Where two links of a robot arm turn against each other, twelve sunk M4 screw heads on a neck need a smooth cover, which also carries a rubber sealing ring. From the neck's end face back to a shoulder the neck is 11 mm long and 113.6 mm across; the facing housing turns only 0.5 mm away, at up to 180°/s, and is already in place when the cover goes on. The rubber ring grips the 5.5 mm nearest the seam and may be dragged round by the housing; yearly need: 9,000.

No closed stiff ring can get past the housing, so this one is slit and opened round the neck from the side. At 1 mm thick, even straightening it fully strains the skin by only 0.5 / 57.3 = 0.9%.

I choose PTFE because the rubber ring lies on it. If the housing drags the rubber along, it slips on the PTFE instead of scrubbing on metal.

The ring is turned to a bore of 113.6 mm, the neck's outside diameter, and to the neck's 11 mm length, so it covers all the screws and can wander only the 0.5 mm to the housing. The slit is 1 mm wide. A 0.4 mm chamfer inside one end clears the corner at the neck's shoulder. The rubber ring then holds it round the neck.

CAD program (build123d, mm):

```python
"""Large slide ring. z = 0 is the chamfered end, at the neck's shoulder; z = 11 is level with the neck's end face."""

from types import SimpleNamespace as Sizes
from build123d import *

NECK_STEP = 1.2  # a neck lies this far under its link's skin
RING_T = 1
RING_SLIT = 1
LARGE_NECK = Sizes(name="Large", d=116, length=11, bore=104, play=0.12, screw=4, screw_length=12, count=12, pocket=87)


def section(*corners, plane=Plane.XZ):
    """Half section through (diameter, height) corners; a third number chamfers that corner, or rounds it if negative."""
    with BuildSketch(plane) as sketch:
        with BuildLine():
            Polyline(*[(c[0] / 2, c[1]) for c in corners], close=True)
        make_face()
        for d, z, size in (c for c in corners if len(c) == 3):
            corner = sketch.vertices().sort_by_distance((d / 2, z))[0]
            chamfer(corner, size) if size > 0 else fillet(corner, -size)
    return sketch.sketch


UP = (Align.CENTER, Align.CENTER, Align.MIN)
neck = LARGE_NECK

bore = neck.d - 2 * NECK_STEP
with BuildPart() as part:
    revolve(section((bore, 0, 0.4), (bore + 2 * RING_T, 0), (bore + 2 * RING_T, neck.length), (bore, neck.length)), Axis.Z)
    with Locations((bore / 2, 0, 0)):
        Box(6 * RING_T, RING_SLIT, neck.length, align=UP, mode=Mode.SUBTRACT)

result = part.part
```
